A floor robot's edge brush needs a gear case that keeps out dust and stands tilted, so that the brush presses down on one side. Take the output spindle's axis and the case's underside as datum, x toward the motor, in mm.

The spindle's 7 mm journal leaves through the underside, where a felt ring 13 across is glued. Gears of 11.3 radius turn at x = 0, 14 and 28, the last two on 2 mm pins. The motor's pinion is at x = 42. The gears fill heights 3.5 to 12, though the one at x = 28 starts only at 6.5, and a flat cover closes the case at 12.5, screwed down at (7, −15.2) and (38, 15.2).

Two chassis bosses with 2.6 mm screws meet the case at (24, 19) and (24, −19), at height 0. Their faces are level, while the true vertical leans 5° from the case's axis, toward 50° from +x.

The spindle is acetal, turns at 160 rpm and takes 0.15 N m in a jam. Yearly need: 60,000.

The spindle runs directly in this case, so the material comes first. PA6 wears well against acetal, and saves a separate bush. Injection moulding gives the bearing, pin seats and screw bosses in one shot.

The spindle's hole is 7.25 mm, a loose running fit that tolerates some dust. A boss lengthens it to 3.3 mm. In a jam the last gear pushes with 0.15 / 0.011 = 14 N, only 0.6 MPa on that bearing.

The body is a plain slot shape, 28 × 70 mm, with 2 mm walls and floor, and about 0.7 mm of room round the gears. Pin bosses end 0.2 mm below each gear, so that gears rub on small faces.

The tilt sits in the two ears. They are wedges whose faces lie level on the bosses while the case leans 5°, so the chassis keeps plain upright bosses and screws. Their holes are 3.2 mm, which lets an upright screw pass through a leaning hole.

The part in build123d (millimetres):

```python
"""Side gear case. Its ears are wedges, so that the brush leans forward."""

from math import acos, atan2, cos, degrees, dist, radians, sin
from build123d import *

def polar(angle, r, about=(0, 0)):
    return (about[0] + r * cos(radians(angle)), about[1] + r * sin(radians(angle)))


def centres(stage):
    module, pinion, wheel = stage
    return module * (pinion + wheel) / 2


def tip(stage):
    """The room that a stage's wheel takes."""
    return stage[0] * (stage[2] / 2 + 1)


WALL, DRAFT = 2, 0.6
PLAY = 0.25  # running fit between mouldings
SMALL = 2.6
EAR, EAR_D = 2.5, 8  # lug under a screw head
PIN_D = 2
BRUSH_AT = (-99, -98)
BRUSH_TILT = 5
BRUSH_LEAN = -40
SIDE_Z = 24
SIDE_RIM = 12.5
SIDE_STAGES = [(0.5, 12, 44)] * 3  # 49 to 1
SIDE_LEVELS = [(9.5, 12), (6.5, 9), (3.5, 6)]
SIDE_SHAFTS = [(n * centres(SIDE_STAGES[0]), 0) for n in (3, 2, 1, 0)]
SIDE_SCREWS, SIDE_EARS = [(7, -15.2), (38, 15.2)], [(24, 19), (24, -19)]
SIDE_SHAFT_D = 7


def disc(d, *spots):
    with BuildSketch() as sketch:
        with Locations(*(spots or [(0, 0)])):
            Circle(d / 2)
    return sketch.sketch


def belt(*circles):
    """The outline of a belt laid round circles (centre, radius), which are listed anticlockwise."""
    pairs = list(zip(circles, circles[1:] + circles[:1]))
    normals = [degrees(atan2(b[1] - a[1], b[0] - a[0]) - acos((ra - rb) / dist(a, b))) for (a, ra), (b, rb) in pairs]
    with BuildSketch() as sketch:
        with BuildLine():
            for n, ((a, ra), (b, rb)) in enumerate(pairs):
                wrap = (normals[n] - normals[n - 1]) % 360
                ThreePointArc(*(polar(normals[n - 1] + wrap * t, ra, a) for t in (0, 0.5, 1)))
                Line(polar(normals[n], ra, a), polar(normals[n], rb, b))
        make_face()
    return sketch.sketch


def slot(a, b, d):
    return belt((a, d / 2), (b, d / 2))


def prism(sketch, z0, z1, draft=DRAFT, on=Plane.XY):
    """The sketch, true to size at z0, extruded to z1 and narrowing that way by the draft."""
    start = on.offset(z0)
    way = start.z_dir * (1 if z1 > z0 else -1)
    with BuildPart() as part:
        for face in (start * sketch).faces():
            body = extrude(face, amount=abs(z1 - z0), dir=way, mode=Mode.PRIVATE).solid()
            sides = [f for f in body.faces() if abs(f.normal_at().dot(way)) < 0.5]
            add(body.draft(sides, Plane(start.origin, z_dir=way), draft) if draft else body)
    return part.part


def pad(*args, **kwargs):
    add(prism(*args, **kwargs))


def pocket(*args, **kwargs):
    add(prism(*args, **kwargs), mode=Mode.SUBTRACT)


def rib(sketch, top, root, above=None):
    """A feature that is true to size at its top and grows toward its root, which stays out of the solid named."""
    body = prism(sketch, top, root, -DRAFT)
    add(body - above if above else body)


def pilots(spots, mouth, end, screw=SMALL, on=Plane.XY):
    pocket(disc(0.8 * screw, *spots), mouth, end, on=on)


def holes(spots, z0, z1, screw=SMALL):
    pocket(disc(screw + 0.4, *spots), z0, z1, 0)


def spot(place, x=0, y=0, z=0):
    return tuple((place * Pos(x, y, z)).position)


FAR = 400
SIDE_DRIVE = Pos(*BRUSH_AT, SIDE_Z) * Rot(0, 0, BRUSH_LEAN) * Rot(BRUSH_TILT, 0, 0) * Rot(0, 0, -BRUSH_LEAN)
SIDE_SEATS = [spot(SIDE_DRIVE, x, y) for x, y in SIDE_EARS]


def gear_spans(levels):
    """From where to where each gear between the motor and the output reaches along its pin."""
    return [(min(a[0], b[0]), max(a[1], b[1])) for a, b in zip(levels, levels[1:])]


def side_outline(inset=0.0):
    return slot(SIDE_SHAFTS[0], SIDE_SHAFTS[3], 2 * (tip(SIDE_STAGES[0]) + 0.5 + WALL - inset))


with BuildPart() as part:
    pad(side_outline(), 0, SIDE_RIM)
    rib(disc(2.2 * SMALL, *SIDE_SCREWS), SIDE_RIM, 0)
    for (x, y), seat in zip(SIDE_EARS, SIDE_SEATS):
        level = SIDE_DRIVE.inverse() * prism(disc(FAR), seat[2], seat[2] + EAR, 0)
        add(prism(slot((x, y), (x, y / 2), EAR_D), -2, EAR + 2, 0) & level)
    pocket(side_outline(WALL), SIDE_RIM, WALL)
    holes(SIDE_EARS, -2, EAR + 2, SMALL + 0.2)
    pilots(SIDE_SCREWS, SIDE_RIM, WALL)
    for at, (low, _) in zip(SIDE_SHAFTS[1:3], gear_spans(SIDE_LEVELS)):
        rib(disc(4.2, at), low - 0.2, WALL)
        pocket(disc(PIN_D + 0.05, at), low, 1.5, 0)
    rib(disc(SIDE_SHAFT_D + 4), SIDE_LEVELS[2][0] - 0.2, WALL)
    pocket(disc(SIDE_SHAFT_D + PLAY), 0, SIDE_LEVELS[2][0], 0)

result = part.part
```
